- Top half of a toy quadcopter's body; 50,000 yearly; dry, 0-40 °C.
- Millimetres from body centre: floor z = 0, nose -y, r along each diagonal.
- Lower shell: seam z 21.4, falling to 17.7 at the nose; body 57 x 31, its rim open behind y 20 for the battery, arms 6.2 wide; 1.55 locating holes at r 24.5. Its 1.4 x 4 screws seat at r 34, 57.3 (z 20.2) and (±13, -0.7) (z 18.9, boss tops 20).
- Motors: 7 x 20 cans, r 46, tops z 29.8, pulling up 0.2 N.
- Guard collars: seat z 26.9, grip 8.9 rounds with an outward flat 4.2 off axis.
- Lamps: 3 round, r 53, flange underside z 21.7; a stud on the lower shell ends 0.15 under each.
- Flight board: 28 x 20 x 0.8, underside z 23.3, holes (-1.6, -9.1) and (5.8, 12.4), free edges at y -1.7.
- Each arm: two 0.6 wires, two 0.25.
- Power lead: two 1.4 wires, leaving the flight board rearward at x -2.2 and 0.6.
- Battery: 17 wide, top z 20.3, slides in from the rear; its cradle ends at y 15.4, top z 22.
- Propeller hubs begin at z 31.2.
- Press on crown: 30 N.

The shell has to locate motors, lamps and a board in one piece, at a volume that pays for a mould. I choose injection-moulded ABS, which also takes paint well. Everything inside opens downward and the skirts have 2° of draft, so the mould needs no slides.

- **Walls:** about 1.05 mm in the skin. The motor sockets have 0.85 mm, and 0.6 mm at their flats; over the front board screw's pilot the crown is down to about 0.5 mm. The 30 N press is to be tested.
- **Motor sockets:** the bore is 7.1 mm, and three crush ribs narrow it to 6.9 at the top, so slightly different cans grip. A 0.9 mm lip above the can takes the rotor's pull.
- **Screws:** 1.1 mm pilots take 2.8 mm of each pod screw, point included.
- **Board:** two screw bosses, plus two narrow rests on its free edges to steady it.
- **Wires:** two ribs in each arm have 1.1 mm slots. Two 0.6 mm leads side by side are pinched there and stay clear of the seam while the shells close.
- **Lamps:** holes of 2.96 mm hold them by a light press. A lamp slightly under size sits loose until the shells close; then the lower shell's stud keeps it up.

The part in build123d (millimetres):

```python
"""Upper shell. Along an arm, u runs outward from the body's centre (the brief's r) and v across."""

import math
from functools import cache
from build123d import *

HALF_SPAN = 32.5
MOTOR_U = HALF_SPAN * math.sqrt(2)
ROTORS = {  # direction of the arm, sense of turn from above (1 anticlockwise), direction of the blades
    "front left": (-45, -1, 25),
    "front right": (-135, 1, -20),
    "rear right": (135, -1, -45),
    "rear left": (45, 1, 5),
}
ARM_ANGLES = [angle for angle, _, _ in ROTORS.values()]
WALL = 1.05
DRAFT = 2
SEAM, NOSE_SEAM = 21.4, 17.7
NOSE_STEP = (12.9, -19, -23.5)  # half width, and y where the seam starts and ends its sweep down
UPPER_SKIRT = 16
ROOT_BLEND = 2.5
KEEL = (-12, -21, 0.3, 0.9)  # crease up the nose: y where it fades out, y where it is full, height, half width
CANOPY = [  # y, half width, hem z, shoulder x, shoulder z, crown z
    (-27.8, 0.3, 18.1, 0.15, 18.4, 18.6), (-26.6, 1.7, 18.3, 0.6, 19.5, 20.1), (-25.4, 3.8, 18.5, 1.3, 20.5, 21.5),
    (-24, 6.1, 19.0, 2.4, 21.7, 22.7), (-21, 9.2, 20.4, 4.3, 23.7, 24.6), (-18, 11.3, 22.0, 5.6, 25.2, 26.0),
    (-14, 13.3, 22.5, 6.8, 26.5, 27.2), (-9, 14.9, 22.5, 8.0, 27.8, 28.5), (-3, 15.5, 22.5, 8.7, 28.6, 29.3),
    (3, 15.5, 22.5, 8.7, 29.0, 29.6), (9, 14.5, 22.5, 8.0, 29.1, 29.5), (15, 12.4, 22.5, 7.0, 28.5, 28.9),
    (20, 10.1, 22.5, 6.0, 27.6, 27.9), (25, 7.3, 22.5, 4.6, 26.3, 26.6), (30, 4.1, 22.4, 2.7, 24.5, 24.8),
    (32, 2.3, 22.2, 1.5, 23.4, 23.7), (33, 0.5, 21.9, 0.3, 22.3, 22.4)]
ARM_TOP = [  # u, half width, hem z, shoulder v, shoulder z, crown z
    (11, 7.4, 22.4, 2.8, 25.6, 26.2), (16, 4.8, 22.4, 2.1, 25.1, 25.5), (21, 3.4, 22.4, 1.6, 24.9, 25.2), (28, 3.1, 22.4, 1.5, 24.8, 25.1),
    (33, 3.4, 22.4, 1.6, 25.1, 25.4), (37, 4.2, 22.4, 2.1, 25.3, 25.7), (41, 5.7, 22.4, 3.4, 25.1, 25.9), (46, 6.4, 22.4, 4.5, 24.3, 25.2),
    (50, 5.5, 22.4, 3.8, 24.1, 24.7), (54, 3.7, 22.5, 2.7, 23.9, 24.3), (57.3, 2.3, 22.6, 1.8, 23.8, 24.0),
    (58.8, 1.6, 22.5, 1.2, 23.6, 23.7), (59.5, 0.5, 22.2, 0.3, 22.8, 22.9)]
CHANNEL_END = 55.4  # the pod tips are solid beyond this u
EYE = (8.7, -14.3, 2, 3)  # x, y, width, length
SOCKET_D, SOCKET_SEAT, SOCKET_TOP, SOCKET_LIP_D = 8.9, 26.9, 30.7, 4.6
SOCKET_FLAT, SOCKET_DRAFT = 4.2, 1  # the flat faces the lamp, this far from the motor's axis
SOCKET_PLAY, CRUSH, CRUSH_RIB_D, CRUSH_RIB_Z = 0.05, 0.05, 0.8, 24.5  # the bore clears the can, and three ribs grip it
LOCATING_U, LOCATING_D, LOCATING_Z = 24.5, 1.3, 19
CLIP_U, CLIP_T, CLIP_SLOT, CLIP_TOP = (29.3, 38.8), 0.8, 1.1, 23.2  # two slotted ribs in each upper arm pinch its wires, clear of the seam
SCREW_D = 1.4
SCREW_L = 4
PILOT_D = 1.1
TIP_ROOM = 0.5
POD_SCREW_U, POD_SCREW_Z = (34, 57.3), SEAM + 2 * SCREW_D - SCREW_L  # two diameters of thread in the upper shell
BODY_SCREWS, BODY_SCREW_Z, BODY_BOSS_Z = [(13, -0.7), (-13, -0.7)], 18.9, 20
BOSS_D = 2.9
MOTOR_D, MOTOR_L, MOTOR_Z = 7, 20, 9.8
LED_U = 53
LED_D = 3
LED_Z = 21.7
LED_FLANGE = (3.8, 0.7)
BOARD_T = 0.8
FLIGHT_Z = 23.3
FLIGHT_SCREWS, FLIGHT_POSTS = [(-1.6, -9.1), (5.8, 12.4)], [(8.9, -1.7), (-8.9, -1.7)]  # the rests bear on the board between its parts
POWER_PADS = [(-2.2, 13.2), (0.6, 13.2)]
COMB_Y, COMB_SLOT, COMB_RAMP = (15.7, 16.7), 1.2, (19, 22.8)  # ramp: y and z of its upper end
UP = (Align.CENTER, Align.CENTER, Align.MIN)
DOWN = (Align.CENTER, Align.CENTER, Align.MAX)


def slope(degrees):
    return math.tan(math.radians(degrees))


def mix(a, b, t):
    return tuple(p + (q - p) * t for p, q in zip(a, b))


def both_sides(half):
    """A symmetric outline from its +x half."""
    return [*half, *((-x, y) for x, y in half[::-1] if x)]


def post(at, d, z0, z1, draft=1, mode=Mode.ADD):
    """A round feature of diameter d at z0 that widens by its draft toward z1."""
    wide = d / 2 + abs(z1 - z0) * slope(draft)
    with Locations((*at, min(z0, z1))):
        if draft:
            Cone(*((d / 2, wide) if z1 > z0 else (wide, d / 2)), abs(z1 - z0), align=UP, mode=mode)
        else:
            Cylinder(d / 2, abs(z1 - z0), align=UP, mode=mode)


def rectangle(x, y, z, more=0.0):
    (x0, x1), (y0, y1) = sorted(x), sorted(y)
    return [(x0 - more, y0 - more, z), (x1 + more, y0 - more, z), (x1 + more, y1 + more, z), (x0 - more, y1 + more, z)]


def prism(*rings):
    """A flat-sided solid through polygons with the same number of corners."""
    sides = [[a[k - 1], a[k], b[k], b[k - 1]] for a, b in zip(rings, rings[1:]) for k in range(len(a))]
    return Solid(Shell([Face(Wire.make_polygon(corners)) for corners in (rings[0], *sides, rings[-1])]))


def block(x, y, z0, z1, draft=1, mode=Mode.ADD):
    """A rectangular feature between the pairs x and y at z0 that widens by its draft toward z1."""
    add(prism(rectangle(x, y, z0), rectangle(x, y, z1, abs(z1 - z0) * slope(draft))), mode=mode)


def span(width, middle=0.0):
    return middle - width / 2, middle + width / 2


def fair(rows, count):
    """Rows at even steps, on curves that pass through the given ones and never overshoot them."""
    steps = [math.hypot(b[0] - a[0], max(abs(q - p) for p, q in zip(a[1:], b[1:]))) for a, b in zip(rows, rows[1:])]
    rates = [[(q - p) / h for p, q in zip(a, b)] for a, b, h in zip(rows, rows[1:], steps)]
    slopes = [rates[0], *([2 * p * q / (p + q) if p * q > 0 else 0 for p, q in zip(a, b)] for a, b in zip(rates, rates[1:])), rates[-1]]
    out = []
    for i in range(count):
        s, k = i * sum(steps) / (count - 1), 0
        while k < len(steps) - 1 and s > steps[k]:
            s, k = s - steps[k], k + 1
        t, h = s / steps[k], steps[k]
        out.append(tuple((1 + 2 * t) * (1 - t) ** 2 * a + t * (1 - t) ** 2 * h * p + t * t * (3 - 2 * t) * b + t * t * (t - 1) * h * q
                         for a, b, p, q in zip(rows[k], rows[k + 1], slopes[k], slopes[k + 1])))
    return out


def curve(poles):
    spans = len(poles) - 3
    return Edge.make_bspline(poles, [0] * 3 + [k / spans for k in range(spans + 1)] + [1] * 3, 3)


def closed(poles):
    return Wire([curve(poles), Edge.make_line(poles[-1], poles[0])])


def arched(rows, skirt_z, count=26, keel=None):
    """A skin along x whose sections run from a drafted skirt over hem and shoulder to the crown, where a keel may rise."""
    sections = []
    for x, half, hem, shoulder, high, crown in fair(rows, count):
        up = math.copysign(1, hem - skirt_z)
        skirt = [(half + slope(DRAFT) * abs(hem - z), z) for z in (skirt_z, hem - 1.2 * up, hem - 0.6 * up, hem)]
        corner, top = (shoulder, high), (0, crown)
        side = [*skirt, mix(skirt[-1], corner, 0.3), mix(skirt[-1], corner, 0.8), corner, mix(corner, top, 0.3), top]
        if keel:
            start, full, height, width = keel
            rise = min(max((x - start) / (full - start), 0) * height, height, shoulder / 3)
            side[-1:] = [mix(top, corner, min(width / shoulder, 0.5) * share) for share in (1, 0.5)] + [(0, crown + rise)]
        sections.append(closed([(x, y, z) for y, z in both_sides(side)]))
    return Solid.make_loft(sections)


def arch_inside(rows, start, end):
    """The rows of the room under an arched skin, from x = start to end."""
    fine, out = fair(rows, 200), []
    for a, (x, half, hem, shoulder, high, crown), b in zip(fine, fine[1:], fine[2:]):
        across, down = (WALL * math.hypot(1, (b[k] - a[k]) / (b[0] - a[0])) for k in (1, 5))
        down = math.copysign(down, crown - hem)
        if start <= x <= end:
            out.append((x, half - across, hem - 0.35 * down, max(shoulder - 0.5 * across, 0.35 * (half - across)), high - down, crown - down))
    return [*out[:-6:12], out[-1]]


def round_the_arms():
    return Locations(*[Rot(0, 0, angle) for angle in ARM_ANGLES])


def on_arm(angle, u, v, z):
    return tuple(Vector(u, v, z).rotate(Axis.Z, angle))


def about_motor():
    return Plane.XZ.shift_origin((MOTOR_U, 0, 0))


MOTOR_AXIS = Axis((MOTOR_U, 0, 0), (0, 0, 1))


@cache
def below_seam():
    """All that lies under the seam between the shells."""
    half, start, end = NOSE_STEP
    with BuildPart() as below:
        with Locations((0, 0, SEAM)):
            Box(200, 200, 80, align=DOWN)
        with BuildPart(mode=Mode.SUBTRACT):
            with BuildSketch(Plane.YZ):
                with BuildLine():
                    sweep_up = TangentArc((end, NOSE_SEAM), (start, SEAM), tangent=(1, 0))
                    Polyline(sweep_up @ 1, (start + 0.2, SEAM + 1), (-110, SEAM + 1), (-110, NOSE_SEAM), sweep_up @ 0)
                make_face()
            extrude(amount=half + 1, both=True)
            add(prism(*[rectangle(span(2 * half + (z - SEAM) * slope(10)), (-111, 0), z) for z in (NOSE_SEAM - 1, SEAM + 2)]), mode=Mode.INTERSECT)
    return below.part


@cache
def upper_skin():
    """Canopy, arms and motor sockets as one body."""
    with BuildPart() as arm:
        add(arched(ARM_TOP, UPPER_SKIRT))
        with BuildSketch(about_motor()):  # socket, with a shoulder and a lead-in for the guard's collar
            r, neck = SOCKET_D / 2, SOCKET_TOP - 0.3
            Polygon((0, SEAM + 1), (r + 0.6, SEAM + 1), (r + 0.35, SOCKET_SEAT), (r, SOCKET_SEAT), (r - (neck - SOCKET_SEAT) * slope(SOCKET_DRAFT), neck),
                    (r - 0.2, SOCKET_TOP), (0, SOCKET_TOP), align=None)
        revolve(axis=MOTOR_AXIS)
        fillet(arm.edges().filter_by(GeomType.BSPLINE).filter_by(lambda edge: abs(edge.center().X - MOTOR_U) < SOCKET_D and edge.center().Z > SEAM), 0.7)
        block((MOTOR_U + SOCKET_FLAT, MOTOR_U + SOCKET_D), span(SOCKET_D), SOCKET_SEAT, SOCKET_TOP + 1, SOCKET_DRAFT, mode=Mode.SUBTRACT)
    with BuildPart() as bump:  # over the tip screw
        post((POD_SCREW_U[1], 0), 2.5, POD_SCREW_Z + SCREW_L + TIP_ROOM + 0.7, SEAM + 1, draft=3)
        fillet(bump.edges().sort_by(Axis.Z)[-1], 0.9)
    with BuildPart() as skin:
        add(arched(CANOPY, UPPER_SKIRT, 34, KEEL), rotation=(0, 0, 90))
        with round_the_arms():
            add(arm.part)
        fillet(skin.edges().filter_by(at_arm_root), ROOT_BLEND)
        with round_the_arms():
            add(bump.part)
    return skin.part


def at_arm_root(edge, side=1):
    """An edge between body and arm, above the seam or (side -1) below it."""
    x, y, z = edge.center()
    return 12 < math.hypot(x, y) < 20 and abs(abs(x) - abs(y)) < 5 and side * (z - SEAM) > 0


@cache
def upper_openings():
    """Shaft holes, lamp holes and the two eyes."""
    x, y, width, length = EYE
    with BuildPart() as holes:
        with BuildSketch(Plane.XY.offset(SEAM + 1)):
            with Locations((x, y), (-x, y)):
                SlotOverall(length, width, rotation=90)
        extrude(amount=8)
        for angle in ARM_ANGLES:
            post(on_arm(angle, MOTOR_U, 0, 0)[:2], SOCKET_LIP_D, MOTOR_Z + MOTOR_L - 0.5, SOCKET_TOP + 1)
            post(on_arm(angle, LED_U, 0, 0)[:2], LED_D - 0.04, LED_Z, SOCKET_SEAT, draft=0)
    return holes.part


@cache
def upper_inside():
    """What is taken from the upper skin: all below the seam, and the room with its bosses, pins and bores."""
    bore, board_top, can_top = MOTOR_D / 2 + SOCKET_PLAY, FLIGHT_Z + BOARD_T, MOTOR_Z + MOTOR_L
    with BuildPart() as rib:  # its pointed end leads the can in
        post((0, 0), CRUSH_RIB_D, can_top + 0.1, CRUSH_RIB_Z + 1, draft=-0.6)
        post((0, 0), CRUSH_RIB_D / 2, CRUSH_RIB_Z, CRUSH_RIB_Z + 1.05, draft=8)
    with BuildPart() as clip:
        block(span(CLIP_T), span(12), SEAM + 0.1, SOCKET_TOP)
        add(prism(*[rectangle(span(3), span(CLIP_SLOT + more), z) for z, more in ((SEAM, 0.7), (SEAM + 0.5, 0.04), (CLIP_TOP, 0))]), mode=Mode.SUBTRACT)
    with BuildPart() as channel:
        add(arched(arch_inside(ARM_TOP, 11.5, CHANNEL_END), UPPER_SKIRT + 1, 16))
        block((MOTOR_U + 2.6, CHANNEL_END + 1), span(14), LED_Z + LED_FLANGE[1], SOCKET_TOP, draft=3, mode=Mode.SUBTRACT)  # seat of the lamp's flange
        with BuildSketch(about_motor()):  # bore for the 7 mm can, with its lead-in
            Polygon((0, SEAM - 1), (bore + 0.35, SEAM - 1), (bore + 0.2, 25), (bore + 0.06, SOCKET_SEAT), (bore, can_top), (0, can_top), align=None)
        revolve(axis=MOTOR_AXIS)
        with Locations((MOTOR_U, 0)), PolarLocations(MOTOR_D / 2 - CRUSH + CRUSH_RIB_D / 2, 3):
            add(rib.part, mode=Mode.SUBTRACT)
        with Locations(*[(u, 0) for u in CLIP_U]):
            add(clip.part, mode=Mode.SUBTRACT)
        post((POD_SCREW_U[0], 0), BOSS_D - 0.1, SEAM - 0.5, SOCKET_TOP, mode=Mode.SUBTRACT)
    with BuildPart() as inside:
        add(arched(arch_inside(CANOPY, -24.8, 31.4), UPPER_SKIRT - 1, 24), rotation=(0, 0, 90))
        with round_the_arms():
            add(channel.part)
        for x, y in BODY_SCREWS:
            block((x, 2 * x), span(BOSS_D - 0.6, y), SEAM - 0.5, SOCKET_TOP, mode=Mode.SUBTRACT)
        add(below_seam())
        with BuildPart(mode=Mode.SUBTRACT):  # bosses, rests and locating pins
            for at in FLIGHT_SCREWS:
                post(at, BOSS_D, board_top, SOCKET_TOP)
            for x, y in FLIGHT_POSTS:
                block((x, 1.4 * x), span(0.9, y), board_top, SOCKET_TOP)
            for at in BODY_SCREWS:
                post(at, BOSS_D, BODY_BOSS_Z, SOCKET_TOP)
            for angle in ARM_ANGLES:
                pin = on_arm(angle, LOCATING_U, 0, 0)[:2]
                post(pin, LOCATING_D - 0.3, LOCATING_Z, LOCATING_Z + 0.3, draft=math.degrees(math.atan(0.5)))
                post(pin, LOCATING_D, LOCATING_Z + 0.3, SOCKET_TOP, draft=0.7)
            left, right = (x for x, _ in POWER_PADS)  # a comb grips the power lead, so that a pull spares its solder joints
            block((left - 2, right + 2), COMB_Y, SEAM + 0.5, SOCKET_TOP)
            for x in (left - 1.35, right + 1.35):  # its two braces are ramps that lead the cell's nose down into the cradle
                add(prism(*[rectangle(span(1 + (z - SEAM) * slope(1.5), x), (COMB_Y[0] + 0.1 - (z - SEAM) * slope(0.6), y), z)
                            for y, z in ((COMB_Y[0] + 0.6, SEAM - 0.1), COMB_RAMP, (COMB_RAMP[0] + 0.2, SOCKET_TOP))]))
            for x in (left, right):
                block(span(COMB_SLOT, x), (COMB_Y[0] - 1, COMB_Y[1] + 1), FLIGHT_Z, SEAM - 1, mode=Mode.SUBTRACT)
        with BuildPart():  # pilot holes
            screws = [*((at, FLIGHT_Z) for at in FLIGHT_SCREWS), *((at, BODY_SCREW_Z) for at in BODY_SCREWS), *((at, POD_SCREW_Z) for at in POD_SCREWS)]
            for at, z in screws:
                post(at, PILOT_D, z + SCREW_L + TIP_ROOM, UPPER_SKIRT, draft=0)
    return inside.part


POD_SCREWS = [on_arm(angle, u, 0, 0)[:2] for angle in ARM_ANGLES for u in POD_SCREW_U]


@cache
def make_upper_shell():
    with BuildPart() as shell:
        add(upper_skin())
        add(upper_inside(), mode=Mode.SUBTRACT)
        add(upper_openings(), mode=Mode.SUBTRACT)
    return shell.part


result = make_upper_shell()
```
